The wheel that pulls a rubber track needs designing, without its outboard cheek, which is a separate ring.

The belt's inner face runs at 55 mm radius. It has one lug every 17.9 mm along its middle: 7 mm high, 9 mm long and 12.5 mm wide at the foot, 4.5 × 10 mm at the tip. Worn or long belts bring lugs in slightly late, and mud must not pack under them.

From the belt's middle, outboard positive:
- Shaft: 27.98 mm, with a 52 mm flange whose face is at −7; four M4 screws on a 40 mm circle, reaching to 1.
- Cheek: seats at 7 with a 71.9 mm pilot 3 mm long; five M4 screws on an 82 mm circle, 6 mm into this wheel.
- Inboard bearing housing: 64 mm diameter, starting at −12.

Peak torque 10 N m. 300 a year.

Twenty lugs at 17.9 mm fit the belt's pitch line just outside a 110 mm wheel, so there are twenty gaps. With the outboard cheek absent, an end mill reaches them all from one side. The body is turned from 6061-T6, then milled and anodised.

Each gap is 8 mm wide at its root, and its flanks lean out 14° to suit the tapered lug. The tooth tips are rounded to 2 mm, so a late lug is led in and meets no edge. The gap's bottom lies at 42.5 mm radius, 5.5 mm below the lug's tip, and opens into the inboard dish, so mud is pushed out.

That dish, 102 mm across, also clears the bearing housing and the shaft's flange. The inboard rim stays in one piece with the teeth and guides the lugs.

An 8 mm web carries the shaft's M4 threads. The cheek's threads sit in line with teeth, where there is metal round them.

The part in build123d (millimetres):

```python
"""Drive wheel."""

from math import atan2, cos, degrees, hypot, radians, sin, tan
from build123d import *

PITCH = {3: 0.5, 4: 0.7, 5: 0.8, 6: 1, 12: 1.75}
DRILL_POINT = 0.3  # height of a 118 degree point over its diameter
LEAD_IN = 0.5
END_WHEEL_D = 110
WHEEL_W = 32
GROOVE_W, GROOVE_DEPTH = 14, 9  # room for the track's lugs
SLIP = 0.02
TEETH, GAP_R, GAP_FLARE = 20, 4, 14  # each flank of a tooth gap leans out by the flare angle
TOOTH_TIP_R = 2  # leads each lug into its gap, and bears on its root without an edge
GAP_CENTRE = END_WHEEL_D / 2 - GROOVE_DEPTH + GAP_R + 0.5
GAP_ROOT, GAP_DEPTH = 46.5, GROOVE_W + 0.3  # the gaps run on under the lugs' tips and open into the dish; dirt leaves there and by a hole in the cheek
WEB_TOP, WHEEL_DISH_D = 1, 102
CHEEK_PILOT_D = 72
CHEEK_SCREWS, CHEEK_PCD, CHEEK_TAP, CHEEK_DRILL = 5, 82, 8, 11
SHAFT_SEAT_D = 28
SHAFT_SCREWS = 4
SHAFT_PCD = 40


def contour(corners):
    """A turned contour as (diameter, z) points, from low z to high; a third number chamfers that corner, at an end against the end face."""
    points = []
    for k, (d, z, *size) in enumerate(corners):
        if not size:
            points.append((d, z))
            continue
        for d2, z2 in (corners[k - 1][:2] if k else (d - 1, z), corners[k + 1][:2] if k < len(corners) - 1 else (d - 1, z)):
            run = hypot((d2 - d) / 2, z2 - z)
            points.append((d + (d2 - d) * size[0] / run, z + (z2 - z) * abs(size[0]) / run))
    return points


def bore(corners):
    """As contour, for a bore: chamfers at its ends open outward."""
    return contour([(*c[:2], -c[2]) if len(c) == 3 and k in (0, len(corners) - 1) else c for k, c in enumerate(corners)])


def section(outside, inside=None):
    """The half section between an outer contour and a bore, to revolve about Z."""
    inside = inside or [(0, outside[0][1]), (0, outside[-1][1])]
    with BuildSketch() as sketch:
        Polygon(*[(d / 2, z) for d, z in outside + inside[::-1]], align=None)
    return Plane.XZ * sketch.sketch


def blind_thread(thread, tapped, drilled):
    """The half section of a blind tapped hole that runs down from z = 0."""
    core = thread - PITCH[thread]
    return section([(core, -drilled), (core, -tapped), (thread, -tapped), (thread, 0)], [(0, -drilled - DRILL_POINT * core), (0, 0)])


def tapped_hole(thread, tapped, drilled):
    with BuildPart() as hole:
        revolve(blind_thread(thread, tapped, drilled), Axis.Z)
    return hole.part


def circle_of(count, pcd, start=0):
    return [(pcd / 2 * cos(radians(start + 360 * k / count)), pcd / 2 * sin(radians(start + 360 * k / count))) for k in range(count)]


def turned(point, about, angle):
    """A point given in a frame that lies at about and is turned by angle."""
    c, s = cos(radians(angle)), sin(radians(angle))
    return (about[0] + point[0] * c - point[1] * s, about[1] + point[0] * s + point[1] * c)


WEB_LOW = -GROOVE_W / 2
DRIVE_WHEEL = (contour([(END_WHEEL_D, -WHEEL_W / 2, 1), (END_WHEEL_D, GROOVE_W / 2, LEAD_IN)]),
               bore([(WHEEL_DISH_D, -WHEEL_W / 2, LEAD_IN), (WHEEL_DISH_D, WEB_LOW), (SHAFT_SEAT_D + SLIP, WEB_LOW, LEAD_IN), (SHAFT_SEAT_D + SLIP, WEB_TOP),
                     (CHEEK_PILOT_D, WEB_TOP), (CHEEK_PILOT_D, GROOVE_W / 2, LEAD_IN)]))
SHAFT_SCREW_PLACES = circle_of(SHAFT_SCREWS, SHAFT_PCD, 45)
CHEEK_SCREW_PLACES = circle_of(CHEEK_SCREWS, CHEEK_PCD, 180 / TEETH)


def tooth_gap(less=0):
    """Mouth, both ends of the tip's round, knee and foot of one flank of the gap on +x, its bottom, and the other flank; drawn less inside its walls."""
    r, rim, flare = GAP_R - less, END_WHEEL_D / 2, radians(GAP_FLARE)
    run = ((rim - TOOTH_TIP_R) ** 2 - (GAP_R + TOOTH_TIP_R - GAP_CENTRE * sin(flare)) ** 2) ** 0.5 - GAP_CENTRE * cos(flare)
    x, y = turned((run, GAP_R + TOOTH_TIP_R), (GAP_CENTRE, 0), GAP_FLARE)  # centre of the tip's round
    flank = [*(turned((rim + less + out, 0), (0, 0), degrees(atan2(y, x))) for out in (GAP_R, 0)),
             turned((run, r), (GAP_CENTRE, 0), GAP_FLARE), (GAP_CENTRE - r * tan(flare / 2), r), (GAP_ROOT, r)]
    return [*flank, (GAP_ROOT - r, 0), *[(x, -y) for x, y in flank[::-1]]]


gap = tooth_gap()
with BuildSketch() as gap_sketch:
    with BuildLine():
        Polyline(*gap[9:], *gap[:2])
        RadiusArc(*gap[1:3], TOOTH_TIP_R)
        Polyline(*gap[2:5])
        ThreePointArc(*gap[4:7])
        Polyline(*gap[6:9])
        RadiusArc(*gap[8:10], TOOTH_TIP_R)
    make_face()
with BuildPart() as wheel:
    revolve(section(*DRIVE_WHEEL), Axis.Z)
    with BuildSketch(Plane.XY.offset(GROOVE_W / 2)):
        with PolarLocations(0, TEETH):
            add(gap_sketch.sketch)
    extrude(amount=-GAP_DEPTH, mode=Mode.SUBTRACT)
    with Locations(*SHAFT_SCREW_PLACES):
        Hole(4 / 2)
    with Locations(*[(x, y, GROOVE_W / 2) for x, y in CHEEK_SCREW_PLACES]):
        add(tapped_hole(4, CHEEK_TAP, CHEEK_DRILL), mode=Mode.SUBTRACT)

result = wheel.part
```
